We build a vacuum chamber's lid from flat plates, and its front wall takes the handle and both latches. The datum is the middle of the wall's lower outer edge.

- It fits between two side walls 340 mm apart. Their M6 screws enter its ends 7.5 behind the outer face, at 10, 55 and 100 up.
- The top plate lies on it 110 up, with M6 screws at x ±45 and ±135, 7.5 back.
- Below, it closes on a rim 15 wide with a seal groove in its middle, 10.6 wide.
- A bow handle has M5 screws at x ±63, 33 up; the hand pulls with under 50 N.
- The latches' keepers have M4 screws at x ±146, 7 and 19 up, which reach 6 mm in. Each latch pulls down with up to 1,600 N, 17 in front of the face. A keeper's lower edge is 1 up.
- The chamber runs at −95 kPa with solvent vapour, and every hole must be tight.
- Yearly: 100 pieces.

Every fixing here is a thread in one plain plate, 340 × 110 × 15. It is milled from 6061 for a light lid and black anodised.

- The thickness equals the rim's, so the lower edge covers the seal groove and 2.2 mm of rim on both sides. It also leaves 4.5 mm of metal on either side of the M6 threads in the ends and the upper edge.
- The side walls overlap the ends, so their screws go in from the sides and the front stays free for handle and latches.
- Vacuum bends the plate between the side walls. Without help from the top plate that gives 0.095 × 355² / 8 / (15² / 6) = 40 MPa.
- A latch tips its keeper about the lower edge. If the upper screw held it alone, it would take 1,600 × 17 / 18 = 1.5 kN, or 1,500 / (π × 4 × 6) = 20 MPa in the thread.
- Handle and keeper threads are blind and end at least 2.5 mm short of the vacuum side.

CAD program (build123d, mm):

```python
"""Lid front."""

from math import radians, tan
from build123d import *

UP = (0, 0, 1)
DOWN = (0, 0, -1)
RIGHT = (1, 0, 0)
BACK = (0, 1, 0)
SIDES = (1, -1)  # right, left
PITCH = {3: 0.5, 4: 0.7, 5: 0.8, 6: 1, 8: 1.25}
DRILL_POINT = 140
WIDTH = 370
WALL = 15
INNER = WIDTH / 2 - WALL
PLATE_THREAD = 12.5
END_SCREW_X = (-135, -45, 45, 135)
LID_WALL_H = 110
LID_SCREW_Z = (10, LID_WALL_H / 2, LID_WALL_H - 10)
BOW_Z = 33
BOW_SCREW_X = 63
LATCH_X = 146
KEEPER_Z, KEEPER_HOLES = 13, 12
ON_BASE = (Align.CENTER, Align.CENTER, Align.MIN)


def facing(at, way, x=None):
    """A place at a point, with its z along a way."""
    return Plane(at, x_dir=x or (BACK if abs(way[0]) > 0.9 else RIGHT), z_dir=way).location


def block(xs, ys, zs, mode=Mode.ADD):
    with Locations((min(xs), min(ys), min(zs))):
        Box(abs(xs[1] - xs[0]), abs(ys[1] - ys[0]), abs(zs[1] - zs[0]), align=Align.MIN, mode=mode)


def holes(points, way, d, depth):
    with Locations(*[facing(at, way) for at in points]):
        Cylinder(d / 2, depth, align=ON_BASE, mode=Mode.SUBTRACT)


def cones(points, way, d, end_d, depth):
    with Locations(*[facing(at, way) for at in points]):
        Cone(d / 2, end_d / 2, depth, align=ON_BASE, mode=Mode.SUBTRACT)


def drilled(points, way, d, depth, angle=DRILL_POINT):
    """Blind holes that end in the drill's point."""
    holes(points, way, d, depth)
    cones([Vector(at) + Vector(way) * depth for at in points], way, d, 0, d / 2 / tan(radians(angle / 2)))


def tapped(points, way, d, depth):
    """Blind threads, drilled three pitches deeper."""
    holes(points, way, d, depth)
    drilled(points, way, round(d - PITCH[d], 1), depth + 3 * PITCH[d])


def end_plate(inward, height, screw_z, plate_z):
    """A front or rear wall of chamber or lid; its outer face is y = 0."""
    block((-INNER, INNER), (0, inward * WALL), (0, height))
    for s in SIDES:
        tapped([(s * INNER, inward * WALL / 2, z) for z in screw_z], (-s, 0, 0), 6, 10.5)
    tapped([(x, inward * WALL / 2, plate_z) for x in END_SCREW_X], DOWN if plate_z else UP, 6, PLATE_THREAD)


with BuildPart() as part:
    end_plate(1, LID_WALL_H, LID_SCREW_Z, LID_WALL_H)
    tapped([(s * BOW_SCREW_X, 0, BOW_Z) for s in SIDES], BACK, 5, 9)
    tapped([(s * LATCH_X, 0, KEEPER_Z + k * KEEPER_HOLES / 2) for s in SIDES for k in SIDES], BACK, 4, 7.5)

result = part.part
```
